- Stands on a robot car's upper deck and carries an ultrasonic rangefinder and, above it, a tilting camera.
- Datum: front face, car's centre line, at the top of the two pillars it stands on.
- Pillars: M4 threads, 20 either side, 9.0 behind the front face.
- Rangefinder: fixed behind. Two cans, 16 across and 26.2 apart, look forward through this part at height 13.6. Four 2.2 mm board holes lie 42 × 17.2 apart about the same centre. Four solder joints, 2.5 apart at height 5.1, stand 1.1 forward of its board.
- Camera hinge: two M4 screws from the front, 16 apart, at height 28. Its axis is at height 40.6.
- Worst load: a 10 N hand push, fore or aft, 12 above that axis.
- Indoors; 3,000 a year.

The cans take most of the width just where the bending is high. Their openings are 18 mm, for 1 mm of play round each can, and leave 8.2 mm between them and 3.1 at each edge. The push acts 39 mm above that line: 390 N·mm on 14.4 × 1.9²/6 = 8.7 mm³ gives 45 MPa. At the top of the slot for the solder joints, 16 mm remains 46 below the push: 460/9.6 = 48 MPa. 5052-H32 yields near 190, so 1.9 mm sheet leaves good reserve, and it bends well.

At 3,000 a year a laser-cut L, 50.4 wide with a 14.4 foot, needs no die. The can openings begin only 0.8 mm above the bend, the lower two M2 holes only 0.2, and the slot for the solder joints runs into it. Cut flat, they would distort, so the openings and the slot are milled after bending, and those two holes are drilled and tapped then.

The upright's M4 and M2 holes are tapped in the sheet. That gives M4 only 2.7 threads, but it needs no nuts behind. Above the shoulders the sheet narrows to a top edge about 16 mm wide.

CAD program (FreeCAD, mm):

```python
"""Mast bracket. The front lies on z = 0 and the foot points to +z."""

import FreeCAD as App
import Part
from FreeCAD import Vector

M4_CLEAR = 4.3
MAST_PILLAR_X, MAST_PILLAR_Y = 20, -24.2
THICK_SHEET = 1.9
MAST_T = THICK_SHEET
MAST_Y = -33.2
MAST_W, MAST_H, MAST_FOOT, MAST_SHOULDER, MAST_TOP_W, MAST_ROUND = 50.4, 32.5, 14.4, 24.2, 17, 3
CAN_X, CAN_Z, CAN_HOLE_D = 13.1, 13.6, 18
MAST_SLOT_Z, MAST_SLOT_L, MAST_SLOT_W = 5.1, 13.6, 3.4
SONAR_SCREWS = [(side * 21, CAN_Z + z) for z in (-8.6, 8.6) for side in (1, -1)]
MOUNT_X, MOUNT_Z = 8, 28  # two M4, 16 apart, tapped in the sheet


def both_sides(half):
    """A closed outline from its +x half."""
    return [*half, *((-x, y) for x, y in reversed(half) if x)]


def grid(pitch_x, pitch_y, count_x, count_y, at=(0, 0)):
    return [(at[0] + (i - (count_x - 1) / 2) * pitch_x, at[1] + (k - (count_y - 1) / 2) * pitch_y) for k in range(count_y) for i in range(count_x)]


def round_corners(plate, radius, above):
    """Round the corners of a flat plate that lie above a given y."""
    corners = [e for e in plate.Edges if abs(e.CenterOfMass.z - MAST_T / 2) < 0.01 and e.CenterOfMass.y > above]
    return plate.makeFillet(radius, corners)


def cylinders(points, radius, height):
    return [Part.makeCylinder(radius, height, Vector(x, y, 0)) for x, y in points]


def slot(length, width, height, y):
    """A slot along x, centred on x = 0."""
    r = width / 2
    x = length / 2 - r
    a, b = Vector(-x, y - r, 0), Vector(x, y - r, 0)
    c, d = Vector(x, y + r, 0), Vector(-x, y + r, 0)
    wire = Part.Wire([
        Part.LineSegment(a, b).toShape(),
        Part.Arc(b, Vector(x + r, y, 0), c).toShape(),
        Part.LineSegment(c, d).toShape(),
        Part.Arc(d, Vector(-x - r, y, 0), a).toShape(),
    ])
    return Part.Face(wire).extrude(Vector(0, 0, height))


def mast_face():
    """The upright of the mast bracket, with y = 0 at the underside of its foot."""
    outline = both_sides([(MAST_W / 2, 0), (MAST_W / 2, MAST_SHOULDER), (MAST_TOP_W / 2, MAST_H)])
    points = [Vector(x, y, 0) for x, y in outline]
    face = Part.Face(Part.makePolygon(points + points[:1])).extrude(Vector(0, 0, MAST_T))
    return round_corners(face, MAST_ROUND, 1)


def mast_foot():
    """The foot, with y = 0 at the front of the upright."""
    foot = Part.makeBox(MAST_W, MAST_FOOT, MAST_T, Vector(-MAST_W / 2, 0, 0))
    foot = round_corners(foot, 1.5, MAST_FOOT - 0.01)
    return foot.cut(cylinders(grid(2 * MAST_PILLAR_X, 0, 2, 1, (0, MAST_PILLAR_Y - MAST_Y)), M4_CLEAR / 2, MAST_T))


def bend_edge(shape, at):
    """The edge along x at y = z = at."""
    return [e for e in shape.Edges if e.BoundBox.XLength > MAST_W - 0.01 and abs(e.CenterOfMass.y - at) < 0.01 and abs(e.CenterOfMass.z - at) < 0.01]


face, foot = mast_face(), mast_foot()
foot = foot.rotated(Vector(0, 0, 0), Vector(1, 0, 0), 90).translated(Vector(0, MAST_T, 0))
mast = face.fuse(foot).removeSplitter()
mast = mast.makeFillet(MAST_T, bend_edge(mast, MAST_T))
mast = mast.makeFillet(2 * MAST_T, bend_edge(mast, 0))

depth = 2 * MAST_T
holes = cylinders(grid(2 * CAN_X, 0, 2, 1, (0, CAN_Z)), CAN_HOLE_D / 2, depth)
holes.append(slot(MAST_SLOT_L, MAST_SLOT_W, depth, MAST_SLOT_Z))
holes += cylinders(SONAR_SCREWS, 1, depth)  # M2
holes += cylinders(grid(2 * MOUNT_X, 0, 2, 1, (0, MOUNT_Z)), 2, depth)  # M4

result = mast.cut(holes)
Part.show(result)
```
